Each of the two columns of a bench machine's bridge is an aluminium plate 16 mm thick, 118 mm deep and 504 mm high, with cables up to 6 mm thick running up its outer face; this part hides and protects them, and 400 are needed a year. From the column's centreline at deck level, the base ends 26 mm outward, and M4 threads lie in the middle of the front and rear edges at heights of 20 and 340 mm. The beam's front and rear covers overlap it and need M3 fixings 19.5 mm outward at 396 and 481 mm, and the front cover's lower lip, 1 mm thick and 12.5 mm deep, must slide out sideways at 365 to 366 mm. The rear cover folds forward over the column's top, at 504 mm, and is screwed down there; with the front cover's upper lip it closes the top.

Three sides need closing, and the column itself closes the fourth, so a U folded from 1 mm DC01 is enough. It is 34 mm wide, 120 mm deep and 502.5 mm high, which keeps it 1.5 mm below the sheet that closes the top. Inside, 17 mm stays free between the column's face and the sheet for the cables. The outer face lies flush with the end of the base.

To let the beam cover's lip pass, a slot 3 mm high runs across the flank and 13.5 mm into the outer face, 1 mm clear all round the lip. I cut it at front and rear alike, and mirror every other hole too. One piece then fits either column when turned round.

Two M4 screws hold each flank to the column's edge, both below the slot, which cuts the flank right through. The upper 135.5 mm hangs on the 93 mm of outer face left between the slots, and is steadied by the rear cover, which is screwed to it and to the column's top. 1 mm sheet is too thin to tap for the beam covers, so M3 clinch nuts are pressed in. The sheet is too large to tumble; its edges are brushed before folding, then it is powder coated with the threads masked.

The part in CadQuery (millimetres):

```python
"""Column cover."""

import cadquery as cq

THIN = 1
EDGE_BREAK = 0.2  # sheets too large for the tumbler have their cut edges brushed
CLEARANCE = {3: 3.4, 4: 4.5, 5: 5.5, 6: 6.6, 8: 9, 10: 11}  # ISO 273 medium
CLINCH = {3: (4.2, 6.3, 1.5), 4: (5.4, 7.9, 2)}  # self-clinching nuts: hole, body, height
BASE_W = 700
DECK_Z = 170
BRIDGE_D, BEAM_Z = 120, (535, 675)
SPAN, COLUMN_T = 632, 16
COLUMN_X = (SPAN + COLUMN_T) / 2
COLUMN_H = BEAM_Z[1] - THIN - DECK_Z
COLUMN_SCREW_Z, BEAM_SCREW_X, BEAM_SCREW_Z = (190, 510), 343.5, (566, 651)
COVER_LIP = 13.5
LIP_PLAY = 1


def block(x, y, z):
    """A box between limits."""
    size = [abs(b - a) for a, b in (x, y, z)]
    return cq.Workplane("XY").box(*size).translate((sum(x) / 2, sum(y) / 2, sum(z) / 2))


def holes(x, heights, d):
    """Cylinders through both flanges, at heights in the machine."""
    points = [(x, z - DECK_Z) for z in heights]
    return cq.Workplane("XZ").pushPoints(points).circle(d / 2).extrude(BRIDGE_D, both=True)


inner, outer, y, h = -COLUMN_T / 2, BASE_W / 2 - COLUMN_X, BRIDGE_D / 2, COLUMN_H - 1.5
lip = BEAM_Z[0] - DECK_Z


def on_outline(edge):
    """Whether an edge bounds a skin of the sheet, rather than crossing its thickness or a bend."""
    centre = edge.Center()
    along_bend = (
        edge.BoundingBox().zlen > THIN
        and centre.x > inner + THIN
        and abs(centre.y) > y - COVER_LIP + THIN
    )
    return edge.Length() > 1.01 * THIN and not along_bend


# sheet folded square, bent to an inside radius of its thickness
cover = block((inner, outer), (-y, y), (0, h)).edges("|Z and >X").fillet(2 * THIN)
cavity = block((inner, outer - THIN), (THIN - y, y - THIN), (0, h)).edges("|Z and >X").fillet(THIN)
cover = cover.cut(cavity)

for side in (-1, 1):  # the beam cover's lip passes, whichever column it covers
    cover = cover.cut(
        block((inner, outer), (side * y, side * (y - COVER_LIP)), (lip - LIP_PLAY, lip + THIN + LIP_PLAY))
    )

cover = cover.edges().filter(on_outline).chamfer(EDGE_BREAK)

# column cover screws, and clinch nuts for the beam and rear covers
cover = cover.cut(holes(0, COLUMN_SCREW_Z, CLEARANCE[4]))
cover = cover.cut(holes(BEAM_SCREW_X - COLUMN_X, BEAM_SCREW_Z, CLINCH[3][0]))

result = cover
```
